If a robot's control fails, its turret must be stopped by a fixed post on the base. The post may be spoilt by the blow, but its neighbours may not.

1. Energy to absorb: 3.3 kJ, once.
2. Force passed on: no more than 80 kN.
3. Seat: a vertical hole in the cast iron base, 50 mm in diameter and 80 mm deep. A 38 mm opening leads on downward. A 4 mm skin of iron closes it; once that is drilled through, a drift can reach the post. For this the base must be off its pedestal, whose top plate lies 66 mm under the skin.
4. A steel head strikes it from the side, between 106 and 121 mm above the seat's mouth, from either direction.
5. The turret's underside passes 124 mm above the mouth.
6. It must stay in place under vibration and be changed in the plant with hand tools, once turret and base have been parted.
7. 300 a year, in oil mist.

A hard post would pass on the full shock, so this one is meant to bend. Soft S355 (335 MPa in bar this thick) at 45 mm diameter yields through at 335 x 45³ / 6 = 5.1 kN m. Struck about 103 mm above that section, it gives way at 49 kN, rising to some 65 kN as the steel work-hardens. That stays below the 80 kN limit, but 335 MPa is only the least that the grade promises, and a stronger bar passes on more. The bar must therefore come with a certificate that shows a yield strength of no more than 380 MPa, which keeps the force to some 65 x 380 / 335 = 74 kN. The post takes 3.3 kJ in a bend of about 30°. Force and bend are estimates to be tested.

The shank is 49.9 mm, and a 10 mm cone leads down to 45. The thicker root keeps most of the bend above the seat, so that the shank can be driven out from below. Its 0.1 mm of play takes retaining compound. Even at 10 MPa, π x 50 x 78 mm² of it hold some 120 kN, so the post and the iron round its seat are both heated to about 250 °C with a gas torch, away from the oil mist and with oil and grease wiped off, and the post is driven out hot. Heated alone, it would grow by some 50 x 0.000012 x 230 = 0.14 mm and jam.

The post stands 121 mm proud, which leaves 3 mm under the turret. Both ends have 2 mm chamfers. Being round, it needs no setting for direction and is simply turned from bar, then zinc-plated.

CAD program (OpenSCAD, mm):

```openscad
// Stop dog.

$fn = 96;

GLUED = 0.1;
LEAD = 2;  // lead-in of turned pieces
DOG_HOLE = [50, 80];  // diameter, depth
DOG_D = 45;
TAPER_END = 10;
DOG_TOP = 121;

module stop_dog() {
    shank_r = (DOG_HOLE[0] - GLUED) / 2;
    dog_r = DOG_D / 2;
    bottom = -DOG_HOLE[1];

    // A half section (radius, z) to revolve about Z.
    rotate_extrude()
        polygon([
            [0, bottom],
            [shank_r - LEAD, bottom],
            [shank_r, bottom + LEAD],
            [shank_r, 0],
            [dog_r, TAPER_END],
            [dog_r, DOG_TOP - LEAD],
            [dog_r - LEAD, DOG_TOP],
            [0, DOG_TOP]
        ]);
}

stop_dog();
```
